A hollow shaft in a robot's wrist joins a long drive shaft to a bevel gear, and a second, faster or slower shaft turns inside it.

Datum: the point where the gear axes cross; distances back along the shaft.
- Bevel gear: 40 mm bore, bonded; hub's back face at 75, M8 set screw at 64.
- Two ball bearings 40 × 62 × 12, at 75 to 87 and 96 to 108.
- Lip seal for a 45 mm shaft, at 108 to 115, pushed on from behind.
- Inside: bearings of 28 mm outside diameter from 53 to 83, then a 26 mm lip seal at 85 to 89, round an 18 mm shaft, which thickens to 24 mm from 94.5 to 128.5.
- Drive shaft: male involute spline, module 1, 23 teeth, pressure angle 20°, 25 mm over the tips, 16 mm long, its end at 139. It needs 0.5 mm of float.
- 10 N m peak, 3,000 rpm, gear oil in front. 300 a year.

Bearings inside and outside must share one axis, so the quill is one turned piece of C45, 101.5 mm long. Its bearing seat is 40.012 mm for a light press. In front of it the gear's seat is 39.96 mm, which leaves a film for the bond. A flat 2 mm deep gives the set screw a hold if the bond lets go.

At 108 the outside steps up to 45 mm. That shoulder stops the rear bearing and is also the seal's land. At 3,000 rpm the lip runs at 7 m/s, so the land is induction-hardened and ground. The rear end tapers to 41 mm over 4 mm to open the seal as it goes on.

The bore is 28 mm for the inner bearings and 26 mm behind them, which stops them and takes the small seal. At the rear a spline socket is cut 16 mm deep, its floor at 138.5, which gives the 0.5 mm of float. Teeth that ran right up to that floor would leave a slotting tool or shaper cutter no run-out, so a groove 4 mm wide lies against the floor, from 138.5 to 142.5. At 26 mm across it clears the roots of the teeth, which lie at 25.4 mm. It leaves 12 mm of teeth, which 10 N m loads to under 2 MPa.

The model, in CadQuery:

```python
"""Quill."""

import math
from itertools import accumulate
import cadquery as cq

FOREARM_LENGTH = 1100
SLIP = 0.04  # off the diameter of a shaft
WIDE_RACE_FIT = 0.012
LEAD = 0.5  # lead-in chamfer


def polar(radius, angle):
    return radius * math.cos(math.radians(angle)), radius * math.sin(math.radians(angle))


SEALS = {"Quill": (45, 62, 7)}  # DIN 3760: shaft, bore, width
BACKLASH = 0.2


def spur_gear(plane, module, teeth, backlash=BACKLASH, clearance=0):
    """A closed wire of involute teeth; one points along +x. clearance moves tip and root outward."""
    base, root, tip = module * teeth / 2 * math.cos(math.radians(20)), module * (teeth / 2 - 1.25) + clearance, module * (teeth / 2 + 1) + clearance

    def half(radius):
        rolled = math.acos(min(base / radius, 1))
        return math.degrees((math.pi / 2 - backlash / module) / teeth + math.tan(math.radians(20)) - math.radians(20) - math.tan(rolled) + rolled)

    foot = max(base, root)
    radii = [foot + (tip - foot) * k / 4 for k in range(5)]
    gear = plane.moveTo(*polar(root, -half(foot)))
    for k in range(teeth):
        at, after = 360 * k / teeth, 360 * (k + 1) / teeth
        if root < base:
            gear = gear.lineTo(*polar(base, at - half(base)))
        gear = gear.spline([polar(r, at - half(r)) for r in radii[1:]], includeCurrent=True)
        gear = gear.threePointArc(polar(tip, at), polar(tip, at + half(tip)))
        gear = gear.spline([polar(r, at + half(r)) for r in radii[-2::-1]], includeCurrent=True)
        if root < base:
            gear = gear.lineTo(*polar(root, at + half(base)))
        gear = gear.threePointArc(polar(root, (at + after) / 2), polar(root, after - half(foot)))
    return gear.close()


NECK_END = -283
CROSS_X = -175
SHAFTS = {"A5": (25, 17, -126, 786)}
SPLINE_LENGTH = 16

MOUNTING = 52
QUILL_MOUNTING = 75
QUILL_D = 40
QUILL_FLAT = QUILL_D / 2 - 2  # the quill's gear is bonded with retaining compound, and its set screw bears on this flat
NECK_FACE = CROSS_X - NECK_END
QUILL_END = FOREARM_LENGTH + CROSS_X - SHAFTS["A5"][3] + SPLINE_LENGTH - 0.5  # the socket's floor stops the shaft, which floats 0.5 each way
NEEDLE_Z, THRUST_Z, STUB_SEAT = accumulate((MOUNTING + 1, 23, 7))  # the stub's needle bearing, then a ball bearing for its gear's thrust
QUILL_LEAD = (41, 4)  # the lip seal goes on from behind over a cone: its small end, and its length
QUILL_GROOVE = (26, 4)  # the spline's cutter runs out into it at the socket's floor: its diameter and width

(small, length), land = QUILL_LEAD, SEALS["Quill"][0]
front, race = (QUILL_D - SLIP) / 2, (QUILL_D + WIDE_RACE_FIT) / 2
needle, middle, socket = (28 - WIDE_RACE_FIT) / 2, 26 / 2, 21 / 2
floor = QUILL_END - 18

outside = [
    (front - LEAD, NEEDLE_Z),
    (front, NEEDLE_Z + LEAD),
    (front, QUILL_MOUNTING),
    (race, QUILL_MOUNTING),
    (race, NECK_FACE),
    (land / 2 - LEAD, NECK_FACE),
    (land / 2, NECK_FACE + LEAD),
    (land / 2, QUILL_END - length),
    (small / 2, QUILL_END),
]
# The flat drill leaves no chamfer behind a spline socket.
bore = [
    (needle + LEAD, NEEDLE_Z),
    (needle, NEEDLE_Z + LEAD),
    (needle, STUB_SEAT),
    (middle + LEAD, STUB_SEAT),
    (middle, STUB_SEAT + LEAD),
    (middle, floor),
    (socket, floor),
    (socket, QUILL_END - LEAD),
    (socket + LEAD, QUILL_END),
]
body = cq.Workplane("XZ").polyline(outside + bore[::-1]).close().revolve(360, (0, 0), (0, 1))

socket_floor = cq.Workplane("XY", origin=(0, 0, QUILL_END - SPLINE_LENGTH))
spline_socket = spur_gear(socket_floor, 1, SHAFTS["A5"][0] - 2, 0, 0.2).extrude(SPLINE_LENGTH)
groove = socket_floor.circle(QUILL_GROOVE[0] / 2).extrude(QUILL_GROOVE[1])
flat = cq.Workplane("XY", origin=(QUILL_FLAT, 0, NEEDLE_Z)).box(
    QUILL_D - QUILL_FLAT, 2 * QUILL_D, QUILL_MOUNTING - 3 - NEEDLE_Z, centered=(False, True, False)
)

result = body.cut(spline_socket).cut(groove).cut(flat)
```
